A drive wheel's hub is held on its axle by one M8 cap screw, and this part passes the screw's clamp to the hub. The hub's end face is flat from 21 mm to 39 mm diameter, and the axle ends 1 mm below it with an M8 thread 18 mm deep; the screw is 20 mm long with a 13 mm head and a nylon locking patch on its thread. The wheel's rim has a 40 mm bore and should come off over this part. A key carries the torque, the sideways pull on the wheel is about 150 N, and the screw is tightened to 2 kN. It works indoors near the floor; 400 are needed a year.

The part has to bridge the gap between a 13 mm screw head and a seat that starts at 21 mm. I make it a plain disc, 32 mm across, with a 9 mm hole. That gives 5.5 mm of seat, less at the keyway, and the 40 mm rim still passes over it.

Thickness follows from bending across the gap. As a plate held at 21 mm, 4 mm of S235 has about 200 MPa at the hole's edge under 2 kN, against a yield of 235 MPa. The full preload of an M8 screw, about 17 kN, would dish it, so the tightening torque must be stated on the drawing: about 3 Nm for 2 kN, on top of the torque that turns the screw against its patch, which is read as it runs in.

With 4 mm of washer and the 1 mm gap, 15 mm of the screw is left in the thread. Laser cutting from sheet needs no tool. Tumbling takes off the burr, and zinc protects it.

The model, in build123d:

```python
"""Hub washer."""

from build123d import *

CLEAR = {2.5: 2.9, 3: 3.4, 4: 4.5, 5: 5.5, 6: 6.6, 8: 9}
CUT = Mode.SUBTRACT


def circles(spots, d):
    with BuildSketch() as sketch:
        with Locations(*spots):
            Circle(d / 2)
    return sketch.sketch


def push(sketch, axis, start, end, mode=Mode.ADD):
    """Extrudes a sketch along an axis of the piece."""
    start, end = sorted((start, end))
    plane = {"X": Plane.YZ.offset(start), "Y": Plane.XZ.offset(-end), "Z": Plane.XY.offset(start)}[axis]
    extrude([plane.location * face for face in sketch.faces()], end - start, dir=plane.z_dir, mode=mode)


def rod(axis, start, end, d, spots=((0, 0),), mode=Mode.ADD):
    push(circles(spots, d), axis, start, end, mode)


def pierce(axis, start, end, d, spots=((0, 0),)):
    rod(axis, start, end, d, spots, CUT)


with BuildPart() as washer:
    rod("Z", 0, 4, 32)
    pierce("Z", 0, 4, CLEAR[8])

result = washer.part
```
